Rotor shaft of a 400 W servo motor, 60,000 a year. All positions are in mm from the motor's mounting face, positive rearward.

- Output: 14 h6, from −30 to about −4, with a DIN 6885 A key 5 × 5 × 20 centred at −15.5, and an M4 thread in the end.
- Seal lip for a 15 mm shaft, near 0.
- Front bearing 15 × 35 × 11 at 4 to 15, fixed both ways, with a 15 × 1 circlip in front.
- Rotor core and two end plates at 22.9 to 73.5, pressed on from the rear; bores 14.02 and 14.00.
- Rear bearing 12 × 28 × 8, from 82.5, pushed forward with 144 N.
- Encoder hub, bore 8 H6, at 98.7 to 114; it must slide and turn before it is locked.
- 245 N radial at −30, 98 N thrust rearward, 3.8 N m peak, 5,000 rpm.

Everything on this shaft must run true to the two bearings, so it is turned from C45 bar and all seats are ground between centres, one in each end.

The seal's lip runs at up to 3.9 m/s and needs at least 45 HRC under it, but plain C45 bar has only about 200 HB. So the shaft is induction hardened to 45 HRC or more from −2 to 2, ahead of grinding, deep enough to leave at least 0.3 mm of hard skin after it. The circlip groove starts only 0.9 mm behind this band, so it is turned after hardening, and the quench finds no sharp edge there to crack.

The diameters fall from a 19 mm collar both ways, so each piece goes on from its own end, and the bearings and the core stop at shoulders. The collar parts the front bearing from the rotor. The core seat is 14.04 mm, which grips the core by 0.02 mm and the plates by 0.04 mm. The relief leaves the front plate only 0.4 mm of its 1.5 mm on the seat, but the collar and the core hold it between them.

Each shoulder has a 0.2 mm deep relief for the grinding wheel. The one before the core is the weakest section: 126 N from the rear bearing × 63.6 mm on 13.6 mm gives 32 MPa, low for C45 even with the notch.

The circlip groove allows 0.06 mm of play, so the ring always snaps in. The encoder's stub is plain, which leaves the hub free to be set along and round it.

CAD program (CadQuery, mm):

```python
"""Shaft."""

from math import radians, tan
import cadquery as cq

RELIEF = 0.2
FRONT_BORE = 15
FRONT_W = 11
REAR_BORE = 12
FRONT_Z, REAR_Z = 4, 82.5
FRONT_SHOULDER = FRONT_Z + FRONT_W
SHAFT_RING_D, SHAFT_RING_T, SHAFT_GROOVE_W = 14.3, 1, 1.1  # DIN 471
RING_PLAY = 0.06  # lets the circlip snap in at the short limit of its seat
SHAFT_GROOVE_Z = FRONT_Z - SHAFT_RING_T - RING_PLAY
STACK_Z = 24.4
SHAFT_D, SHAFT_TIP, SHAFT_STEP = 14, -30, -4  # 14 h6
STUB_Z, SHAFT_END = 96, 114
BEARING_FIT = 0.005
PLATE_FIT = 0.04
SLIP = 0.006
COLLAR_D = 19
PLATE_BORE = 14
STUB_D = 8  # plain, so that the code disc can be slid to its gap and turned into phase with the winding
END_THREAD, END_THREAD_L, END_DRILL_L = 4, 8, 10.5
CENTRE_D, END_CENTRE_D = 3, 5.5
KEY_W = 5
KEY_L = 20
KEY_SEAT = 3
KEY_Z = -15.5
PLATE_T = 1.5


def section(points):
    """A half section of (r, z) points, to be revolved about z."""
    return cq.Workplane("XZ").polyline(points).close()


def tapped(d, core, thread_l, drill_l):
    """A blind tapped hole from z = 0 downward, ending in the drill's point."""
    point = core / 2 / tan(radians(70))
    return section(
        [(0, 0), (d / 2, 0), (d / 2, -thread_l), (core / 2, -thread_l), (core / 2, -drill_l), (0, -drill_l - point)]
    ).revolve(360, (0, 0), (0, 1))


OUTPUT_D, FRONT_JOURNAL, CORE_SEAT = SHAFT_D - SLIP, FRONT_BORE + BEARING_FIT, PLATE_BORE + PLATE_FIT
REAR_JOURNAL, HUB_SEAT = REAR_BORE + BEARING_FIT, STUB_D - SLIP
COLLAR_END = STACK_Z - PLATE_T
# The seal's track on the front journal, from -2 to 2, is induction hardened to 45 HRC or more before grinding
FRONT_STEPS = [(OUTPUT_D, SHAFT_TIP, SHAFT_STEP), (FRONT_JOURNAL, SHAFT_STEP, FRONT_SHOULDER), (COLLAR_D, FRONT_SHOULDER, COLLAR_END)]
REAR_STEPS = [(HUB_SEAT, SHAFT_END, STUB_Z), (REAR_JOURNAL, STUB_Z, REAR_Z), (CORE_SEAT, REAR_Z, COLLAR_END)]
SHAFT_CHAMFER = 0.3
SHAFT_GROOVES = [(SHAFT_RING_D, SHAFT_GROOVE_Z), *[(round(d) - 2 * RELIEF, end - SHAFT_GROOVE_W) for d, _, end in FRONT_STEPS[:-1]],
                 *[(round(d) - 2 * RELIEF, end) for d, _, end in REAR_STEPS]]


def stepped(steps):
    """The outline of a row of shaft steps, each with its lead-in."""
    points = []
    for d, start, end in steps:
        way = 1 if end > start else -1
        points += [(d / 2 - SHAFT_CHAMFER, start), (d / 2, start + 2 * way * SHAFT_CHAMFER), (d / 2, end)]
    return points


front_centre = [(0, SHAFT_TIP + END_CENTRE_D / 2 / tan(radians(30))), (END_CENTRE_D / 2, SHAFT_TIP)]
rear_centre = [(CENTRE_D / 2, SHAFT_END), (0, SHAFT_END - CENTRE_D / 2 / tan(radians(30)))]
shaft = section(
    [*front_centre, *stepped(FRONT_STEPS), *stepped(REAR_STEPS)[::-1], *rear_centre]
).revolve(360, (0, 0), (0, 1))

for d, z in SHAFT_GROOVES:
    groove = cq.Workplane("XY", origin=(0, 0, z)).circle(COLLAR_D / 2 + 1).circle(d / 2).extrude(SHAFT_GROOVE_W)
    shaft = shaft.cut(groove)

keyway = (
    cq.Workplane("XZ")
    .workplane(offset=KEY_SEAT - SHAFT_D / 2)
    .center(0, KEY_Z)
    .slot2D(KEY_L, KEY_W, 90)
    .extrude(-KEY_W)
)
end_hole = (
    tapped(END_THREAD, 3.3, END_THREAD_L, END_DRILL_L)
    .rotate((0, 0, 0), (1, 0, 0), 180)
    .translate((0, 0, SHAFT_TIP))
)

result = shaft.cut(keyway).cut(end_hole)
```
